- Clamps a sheet-metal valve cabinet to one of its two feet, from inside.
- Datum: the rear screw; y runs to the door.
- Foot: M8 threads at y = 0 and 85, in 15 mm of steel.
- Cabinet floor: 2 mm sheet with 9 mm holes over those threads. It is flat from y = -16 to 160, and bends up at both ends.
- The nearest side wall's inner face is 23 mm from the screw line, with a weld in the corner.
- Load: a 200 N pull on a hose, 1.34 m above the floor; the nearer foot may take all of it.
- Damp, with occasional drips of release agent.
- Two per robot, 400 a year.

The pull tips the cabinet with 268 N m. One foot may take it all, over 85 mm between screws: about 3.2 kN a screw. An M8 head alone would press that into a small ring of 2 mm sheet and dish it. A stiff bar under both heads clamps the floor along its whole length.

I make it 6 mm thick and 40 wide, which leaves 3 mm beside the nearest wall for its weld. It starts at y = -14, 2 mm clear of the rear bend, and ends at 110, beyond the front screw. Two 9 mm holes match the floor's.

It is a flat piece with no tight sizes, so it is laser-cut from S235. Zinc plating suits the damp inside of the cabinet.

The model, in CadQuery:

```python
"""Floor bar. Clamps the cabinet's floor to a foot."""

import cadquery as cq

CLEAR = {3: 3.4, 4: 4.5, 5: 5.5, 6: 6.6, 8: 9, 10: 11, 12: 13.5, 16: 18, 20: 22}  # ISO 273, medium, but for M16, which has 17.5 there

HEAD_SCREWS = [(0, 0), (0, 85)]
FLOOR_BAR = 6

bar = (
    cq.Workplane("XY")
    .center(0, (110 - 14) / 2)
    .rect(40, 110 + 14)
    .extrude(FLOOR_BAR)
    .edges("|Z")
    .fillet(3)
)
screw_holes = cq.Workplane("XY").pushPoints(HEAD_SCREWS).circle(CLEAR[8] / 2).extrude(FLOOR_BAR)

result = bar.cut(screw_holes)
```
